The top cover of a lifting robot has a large opening in which the lift sinks and rises. The cover is split across the middle into two hoods of 1.5 mm steel sheet, so each has a three-sided cut-out with a limp edge. This part stiffens that edge.

Requirements:
- Cut-out in each hood: 375 mm wide, 301 mm deep from the split, corners of 6 mm radius.
- Nothing may stand inside the cut-out: the gap to the moving lift is a finger gap.
- The top face must stay clear, because a rubber lip is glued there.
- Power cables pass 11 mm below the hood's underside along both sides.
- People lean on the hood with a hand.
- The hood is welded and powder coated as one piece.

One per hood, 600 a year.

With the top face and the opening both barred, the stiffener has to hang under the sheet, close behind the edge. An upright strip does most there for its weight. At 10 mm high and 1.5 mm thick it has a second moment of 1.5 x 10³ / 12 = 125 mm⁴, against 3 mm⁴ for a 10 mm band of the flat hood. At rest it also stays 1 mm above the cables, but not under a hand. The legs end at the split, 301 mm from the corner, and need a rest there. With a 40 mm band of the hood a leg has about 530 mm⁴, and if its end is left free, 100 N on it sinks it by 100 x 301³ / (3 x 210 000 x 530) = 8 mm, or 4 mm if the sheet beside it carries half. Its steel edge then presses on the cables. The leg also stays bent: its lower edge lies 9.6 mm from the neutral axis and sees 100 x 301 x 9.6 / 530 = 545 MPa, or 270 MPa with half the load, and DC01 can yield from 140 MPa. So the frame's designer is asked for a bracket on each side at the split: 3 mm steel, 40 mm long, welded to the frame's side plate and reaching 12 mm out under the strip. On it lies a rubber pad, 6 mm thick and kept behind the edge of the cut-out, on which the leg ends of both hoods rest. If the pad gives 1 mm under the hand, the leg sees an eighth of the 545 MPa, or 68 MPa. Held at both ends, a leg with the same hand at its middle sees 100 x 301 / 4 x 9.6 / 530 = 136 MPa and sinks 0.5 mm. The designer of the cables is asked to lay those under this strip at least 20 mm below the hood's underside, 9 mm lower than the brief has them. That leaves 10 mm under the strip, of which the bracket and its pad take 9 mm. The strip bears a hand at the split only with both the brackets and the lowered cables. Neither is in the design yet, so as drawn it does not.

The strip is DC01 like the hood, so the two weld and coat alike. It is laser cut and bent square twice, at an inside radius of 1.5 mm, into a U that follows all three sides in one piece. Its inner face lies 3 mm back from the cut-out, so nothing enters the finger gap. The legs end flush with the hood at the split.

The model, in build123d:

```python
"""Well collar."""

from build123d import *

SKIN = 1.5
SEAM = 0.5  # half the gap between the front and the rear cover
COLLAR_BACK, COLLAR_H = 3, 10  # at the split the legs need padded brackets on the frame, which it still lacks
CARRIER = (325, 553)
FINGER_GAP = 25  # between the moving lift and the hoods' steel, ISO 13854
WELL = tuple(size + 2 * FINGER_GAP for size in CARRIER)
Z = Vector(0, 0, 1)


def bent_strip(points, t):
    """The section of a strip that is bent square at each inner point of its centre line, at a radius of one thickness."""
    with BuildSketch() as strip:
        with BuildLine() as line:
            FilletPolyline(*points, radius=1.5 * t)
        trace(line.line, line_width=t)
    return strip.sketch.clean()


w, l = (size / 2 + COLLAR_BACK + SKIN / 2 for size in WELL)
with BuildPart() as collar:
    extrude(bent_strip([(-w, -SEAM), (-w, -l), (w, -l), (w, -SEAM)], SKIN), COLLAR_H, dir=-Z)

result = collar.part
```
